A servo motor with 35 N m rated and 100 N m peak torque turns a palletizing robot's waist by driving a tempered steel gear of 124 teeth, module 3, 20°, whose axis is 219 mm from the motor's. Taking the motor's flange face as datum, the gear's 24 mm wide rim lies 66 to 90 mm below it, the hollow 45 mm motor shaft ends 24 mm below it with a 28 mm socket 50 mm deep, chamfered 1.5 mm at its mouth, a keyway for an 8 × 7 × 36 mm key and an M10 thread at its bottom, and the pinion must pass an 84 mm hole together with the motor. It runs in oil, reverses at every pallet cycle, and 400 are made yearly.

The centre distance leaves 2 × 219 / 3 − 124 = 22 teeth. Their tip circle is 72 mm and passes the 84 mm hole.

At peak the teeth carry 100 / 0.033 = 3.0 kN. Each pinion tooth works 5.6 times as often as a wheel tooth, so the pinion is hobbed from tempered 42CrMo4 and only its teeth are induction-hardened. They are 30 mm wide, 3 mm more than the gear on each side, so a small error in height costs no contact.

A 40 mm collar bridges the gap up to the motor shaft and seats on its nose. Above it a 27.98 mm shank slides into the socket, with a keyway 4 mm deep. An 11 mm hole runs right through for an M10 screw that draws the collar tight; its head seats 15 mm deep in the toothed end. No blow or press force reaches the motor's bearings.

The tooth force bends the shank's root with 3.2 kN × 54 mm, about 83 MPa. A 1.5 mm radius eases that corner.

CAD program (CadQuery, mm):

```python
"""Waist pinion."""

import math
import cadquery as cq


def polar(radius, angle):
    return radius * math.cos(math.radians(angle)), radius * math.sin(math.radians(angle))


SLIDE_FIT = 0.02  # the shank's play in the motor's socket: g6
CLEAR = {10: 11}
MAIN_MOTOR = dict(shaft=45, socket=28, key=dict(wide=8, high=7, long=36, sunk=4), draw=10)
MOTOR_NOSE = 24
MOTOR_SOCKET = 50
MODULE = 3
PINION_TEETH = 22
BACKLASH = 0.06
WAIST_MOTOR_SEAT = 466
WHEEL_UNDER = 376
WHEEL_WIDTH = 24
EDGE = 0.5  # chamfer of the turned edges
PROUD = 1  # the blank stands this far outside the teeth

PINION_FROM, PINION_TO = WHEEL_UNDER - 3 - WAIST_MOTOR_SEAT, WHEEL_UNDER + WHEEL_WIDTH + 3 - WAIST_MOTOR_SEAT
PINION_END = -MOTOR_NOSE + MOTOR_SOCKET - 2
PINION_HEAD = PINION_FROM + 15


def gear_face(teeth):
    """Involute teeth of 20 degrees, with a tooth on +X."""
    pitch = MODULE * teeth / 2
    base, root, tip = pitch * math.cos(math.radians(20)), pitch - 1.25 * MODULE, pitch + MODULE
    involute = lambda r: math.tan(math.acos(base / r)) - math.acos(base / r)
    half = lambda r: math.degrees((math.pi * MODULE / 2 - BACKLASH) / (2 * pitch) + involute(pitch) - involute(max(r, base)))
    radii = [base + (tip - base) * f for f in (0, 0.15, 0.4, 0.7, 1)]
    profile = cq.Workplane("XY").moveTo(*polar(root, -half(root)))
    for k in range(teeth):
        angle = 360 * k / teeth
        rise = [polar(r, angle - half(r)) for r in radii]
        fall = [polar(r, angle + half(r)) for r in reversed(radii)]
        if k:
            profile = profile.lineTo(*polar(root, angle - half(root)))
        profile = (
            profile.lineTo(*rise[0])
            .threePointArc(rise[1], rise[2])
            .threePointArc(rise[3], rise[4])
            .lineTo(*fall[0])
            .threePointArc(fall[1], fall[2])
            .threePointArc(fall[3], fall[4])
            .lineTo(*polar(root, angle + half(root)))
        )
    return profile.close()


def make_waist_pinion():
    tip = MODULE * (PINION_TEETH + 2) / 2
    collar = (MAIN_MOTOR["shaft"] - 5) / 2
    shank = (MAIN_MOTOR["socket"] - SLIDE_FIT) / 2
    blank = (
        cq.Workplane("XZ")
        .moveTo(0, PINION_FROM)
        .lineTo(tip - EDGE, PINION_FROM)
        .lineTo(tip + PROUD, PINION_FROM + EDGE + PROUD)
        .lineTo(tip + PROUD, PINION_TO - EDGE - PROUD)
        .lineTo(tip - EDGE, PINION_TO)
        .lineTo(collar + 3, PINION_TO)
        .tangentArcPoint((-3, 3))
        .lineTo(collar, -MOTOR_NOSE - EDGE)
        .lineTo(collar - EDGE, -MOTOR_NOSE)
        .lineTo(shank + 1.5, -MOTOR_NOSE)
        .tangentArcPoint((-1.5, 1.5))
        .lineTo(shank, PINION_END - EDGE)
        .lineTo(shank - EDGE, PINION_END)
        .lineTo(0, PINION_END)
        .close()
        .revolve(360, (0, 0, 0), (0, 1, 0))
    )

    # The hole along the axis and the counterbore down to the screw's head
    blank = (
        blank.faces("<Z")
        .workplane(origin=(0, 0, 0))
        .cboreHole(CLEAR[MAIN_MOTOR["draw"]], 18, PINION_HEAD - PINION_FROM)
    )

    key = MAIN_MOTOR["key"]
    keyway = (
        cq.Workplane("YZ")
        .workplane(offset=MAIN_MOTOR["socket"] / 2 - key["sunk"])
        .slot2D(key["long"], key["wide"], 90)
        .extrude(key["high"])
    )
    teeth = gear_face(PINION_TEETH).extrude(-PINION_FROM, both=True)
    return blank.cut(keyway).intersect(teeth)


result = make_waist_pinion()
```
